On our drone's rotors, two blades swing on upright screws between a hub below and this plate above. The plate supports the screws' upper ends.

From the rotor's axis: the blade screws are M5, at x ±27 mm. The hub's centre block, 30.6 mm long and 25 mm wide, carries the plate and has four M3 screws on radius 11.5 mm, at 45° to x. The blades' eyes are 20 mm across, with a 16 mm sliding washer between each eye and the plate. The blades fold 95° either way and must not catch on it.

At 5,000 rpm each blade pulls outward with 1.9 kN, shared about equally by hub and plate, and lifts with 74 N. Rain, dust and washing. It should be light, since it spins. We need 1,200 a year.

Half of a blade's pull, 950 N, runs from each blade screw to the middle. The narrowest section is beside the blade screw: (20 − 5.5) × 3 mm = 43.5 mm², so 22 MPa. 7075-T6 leaves ample room for the bending that lift adds, at little weight.

The plate is flat, so a laser cuts it from 3 mm sheet with all its holes. Its ends are round and 20 mm wide, like the blades' eyes, so nothing sticks out where a blade folds. The middle widens to 25 mm to cover the block and its four screws, with 4.2 mm radii in the hollows.

The screw holes have clearance, 3.4 and 5.5 mm, so plate and hub need no matched drilling. A 10 mm hole sits in the centre. Tumbling rounds the cut edges, where cracks would start.

The model, in CadQuery:

```python
"""Hub plate."""

import cadquery as cq

M3_CLEAR = 3.4
M5_CLEAR = 5.5
PIVOT_R = 27
HUB_PLATE_T = 3
HUB_SCREW_R = 11.5
HUB_BLOCK = (30.6, 25)
EYE_D = 20

plate = (
    cq.Workplane("XY")
    .moveTo(PIVOT_R, -EYE_D / 2)
    .threePointArc((PIVOT_R + EYE_D / 2, 0), (PIVOT_R, EYE_D / 2))
    .lineTo(PIVOT_R - 9, EYE_D / 2)
    .lineTo(11, HUB_BLOCK[1] / 2)
    .lineTo(-11, HUB_BLOCK[1] / 2)
    .lineTo(-(PIVOT_R - 9), EYE_D / 2)
    .lineTo(-PIVOT_R, EYE_D / 2)
    .threePointArc((-PIVOT_R - EYE_D / 2, 0), (-PIVOT_R, -EYE_D / 2))
    .lineTo(-(PIVOT_R - 9), -EYE_D / 2)
    .lineTo(-11, -HUB_BLOCK[1] / 2)
    .lineTo(11, -HUB_BLOCK[1] / 2)
    .lineTo(PIVOT_R - 9, -EYE_D / 2)
    .close()
    .extrude(HUB_PLATE_T)
)
plate = plate.edges("|Z").filter(lambda e: abs(e.Center().x) < PIVOT_R - 1).fillet(4.2)

plate = plate.faces(">Z").workplane(origin=(0, 0, 0)).hole(10)
plate = (
    plate.faces(">Z")
    .workplane(origin=(0, 0, 0))
    .polarArray(HUB_SCREW_R, 45, 360, 4)
    .hole(M3_CLEAR)
)
plate = (
    plate.faces(">Z")
    .workplane(origin=(0, 0, 0))
    .pushPoints([(PIVOT_R, 0), (-PIVOT_R, 0)])
    .hole(M5_CLEAR)
)

result = plate
```
